- Holds the left side of a tilting FPV camera and stands foremost on the nose.
- Datum: y from the frame centre, nose negative; height from the floor plate; x = 0 in the plane of the screws, camera toward −x.
- Floor plate: M2 screws from below at y = −45.3 and −37. Roof plate at height 26: M2 from above at y = −42.
- Camera pivot: y = −45, height 13. The camera's side is at x = −3.25.
- A silicone damper turns in this part: neck 11.5 mm when free, outer lip 12.4 × 1 mm, 3.5 mm long over both, with a cheek 13.4 mm across inside.
- The damper's stop lug, 2.6 mm wide, reaches 8.45 mm from the pivot along the lens. It must stop at 15° and 60° upward.
- The lens sees past the front edge.
- Nose-first bump: 31 N rearward.
- 1,200 a year, used outdoors.

The screws enter this plate through its edges, which rules out laminate: threads there would split the layers. Milled 7075-T6 takes them and stands up to nose-first bumps; anodising protects it outdoors.

The web is 3.5 mm, the damper's length. Around each screw a boss keeps 5 mm, so an M2 thread has 1.5 mm of metal on either side. Threads are 5 mm deep.

The bore is 11 mm and squeezes the damper's neck by 0.5 mm, so the tilt holds by friction. A 12.8 mm recess, 1 mm deep, takes the outer lip. An arc-shaped notch in the bore gives the lug its two stops, and leaves 2 mm of wall to the sloping front edge.

The nose reaches y = −57, ahead of the pivot by 12 mm. Its edges are chamfered 0.8 mm, and the tip is thinned to 2.7 mm from the inside to keep it out of the lens's view.

The part in build123d (millimetres):

```python
"""Left camera plate. x = 0 is the plane of its screws, z = 0 its feet."""

import math
from build123d import *

SKID_H = 5.5
ARM_T = 3.5
PLATE_T = 2.5
BOARD_ROOM = 20
Z_ARM = SKID_H
Z_MIDDLE = Z_ARM + ARM_T
Z_DECK = Z_MIDDLE + PLATE_T
Z_TOP = Z_DECK + BOARD_ROOM
NOSE_ROOM = Z_TOP - Z_ARM
M2 = 2
M2_CORE = 1.6
TAP_DEPTH, DRILL_DEPTH, DRILL_POINT = 5, 5.8, 118
POST_X = 12.75
BUMPER_SCREW = (POST_X, -45.3)
HEEL_SCREW = (POST_X, -37)
BROW_SCREW = (POST_X, -42)
CAMERA_PLATE_T, CAMERA_WEB_T, CAMERA_TIP_T = 5, 3.5, 2.7
CAMERA_STEP_Y, CAMERA_CHAMFER = -54.5, 0.8
PIVOT_Y, PIVOT_H = -45, NOSE_ROOM / 2
TILT_MIN = 15
TILT_MAX = 60
CAMERA_NOSE = [(-48.7, NOSE_ROOM, 0.4), (-48.7, 24.2, 1.6), (-57, 16.5, 3), (-57, 9, 3), (-50.2, 0, 1.5)]  # corners: (y, height, radius)
CAMERA_BACK = [(-42.9, 0, 0.3), (-42.9, 2.6, 1.6), (-39.4, 2.6, 1.6), (-39.4, 0, 0.3), (-34.6, 0, 0.5), (-34.6, 6.5, 2), (-36.6, 9.5, 3),
               (-36.6, 17, 3), (-39.4, 21, 3), (-39.4, NOSE_ROOM, 0.5)]
BOSS_W, BOSS_H = 5.2, 5.4
SEAT_D = 11
LIP_T = 1
LIP_SEAT_D = 12.8
LUG_W = 2.6
LUG_REACH = 7.4
LUG_PLAY = 0.05


def profile(corners, plane=Plane.XY):
    """A sketch of a polygon with a radius at each corner."""
    points, turns = [Vector(x, y) for x, y, _ in corners], []
    for k, (point, (_, _, r)) in enumerate(zip(points, corners)):
        back, on = (points[k - 1] - point).normalized(), (points[(k + 1) % len(points)] - point).normalized()
        half = math.radians(back.get_angle(on)) / 2
        turns.append((point + back * r / math.tan(half), point + (back + on).normalized() * r * (1 / math.sin(half) - 1), point + on * r / math.tan(half)))
    edges = [Edge.make_three_point_arc(*turn) for turn, corner in zip(turns, corners) if corner[2]]
    edges += [Edge.make_line(turns[k - 1][2], turn[0]) for k, turn in enumerate(turns)]
    with BuildSketch(plane) as sketch:
        add(Face(Wire(edges)))
    return sketch.sketch


def blind_thread():
    """The room of a tapped M2 hole, from z = 0 toward -z."""
    point = M2_CORE / 2 / math.tan(math.radians(DRILL_POINT / 2))
    with BuildPart() as hole:
        with BuildSketch(Plane.XZ):
            Polygon((0, 0), (M2 / 2, 0), (M2 / 2, -TAP_DEPTH), (M2_CORE / 2, -TAP_DEPTH), (M2_CORE / 2, -DRILL_DEPTH), (0, -DRILL_DEPTH - point), align=None)
        revolve(axis=Axis.Z)
    return hole.part


def camera_bosses(plane=Plane.XY):
    """The three pads that keep the full thickness round the screws."""
    with BuildSketch(plane) as bosses:
        with Locations((BUMPER_SCREW[1], 0), (HEEL_SCREW[1], 0), (BROW_SCREW[1], NOSE_ROOM)):
            SlotOverall(2 * BOSS_H, BOSS_W, rotation=90)
    return bosses.sketch


def camera_seat(plane=Plane.XY):
    """The damper's bore, with the notch whose ends stop the tilt"""
    with BuildSketch(plane) as seat:
        with Locations((PIVOT_Y, PIVOT_H)):
            Circle(SEAT_D / 2)
        pivot, r = Vector(PIVOT_Y, PIVOT_H), LUG_W / 2 + LUG_PLAY
        high, mid, low = (Vector(-1, 0).rotate(Axis.Z, -tilt) for tilt in (TILT_MAX, (TILT_MIN + TILT_MAX) / 2, TILT_MIN))
        above, below = high.rotate(Axis.Z, -90) * r, low.rotate(Axis.Z, 90) * r
        with BuildLine():
            Polyline(pivot + high * LUG_REACH + above, pivot + above, pivot + below, pivot + low * LUG_REACH + below)
            RadiusArc(pivot + high * LUG_REACH + above, pivot + high * (LUG_REACH + r), -r)
            ThreePointArc(*[pivot + way * (LUG_REACH + r) for way in (high, mid, low)])
            RadiusArc(pivot + low * (LUG_REACH + r), pivot + low * LUG_REACH + below, -r)
        make_face()
    return seat.sketch


def camera_rim():
    """The nose's edges, drawn on past the top and the feet so that their chamfer runs out."""
    (brow, top, _), *_, (y2, z2, _), (y3, z3, _) = CAMERA_NOSE
    high, low = (brow, top + BOSS_H), (2 * y3 - y2, 2 * z3 - z2)
    return [(0, high[1], 0), (*high, 0), *CAMERA_NOSE[1:-1], (*low, 0), (0, low[1], 0)]


side, inner, step = Plane.YZ, -CAMERA_WEB_T / 2, CAMERA_WEB_T - CAMERA_TIP_T
outline = profile(CAMERA_NOSE + CAMERA_BACK, side)
with BuildPart() as plate:
    extrude(profile(camera_rim(), side), CAMERA_WEB_T / 2, both=True)
    inside, outside = plate.faces().filter_by(Plane.YZ).sort_by(Axis.X)
    chamfer(outside.edges() + inside.edges(), CAMERA_CHAMFER)
    extrude(camera_bosses(side), CAMERA_PLATE_T / 2, both=True)
    extrude(outline, CAMERA_PLATE_T, both=True, mode=Mode.INTERSECT)
    with BuildSketch():  # the tip is thinned, out of the lens's view
        tip = CAMERA_NOSE[2][0]
        Polygon((inner, CAMERA_STEP_Y), (inner, tip), (inner + step, tip), (inner + step, CAMERA_STEP_Y - step), align=None)
    extrude(amount=NOSE_ROOM, mode=Mode.SUBTRACT)
    extrude(camera_seat(side), CAMERA_PLATE_T, both=True, mode=Mode.SUBTRACT)
    with BuildSketch(side.offset(CAMERA_WEB_T / 2 - LIP_T)):
        with Locations((PIVOT_Y, PIVOT_H)):
            Circle(LIP_SEAT_D / 2)
    extrude(amount=CAMERA_PLATE_T, mode=Mode.SUBTRACT)
    with Locations(*[Location((0, y, 0), (180, 0, 0)) for _, y in (BUMPER_SCREW, HEEL_SCREW)], Location((0, BROW_SCREW[1], NOSE_ROOM))):
        add(blind_thread(), mode=Mode.SUBTRACT)

result = plate.part
```
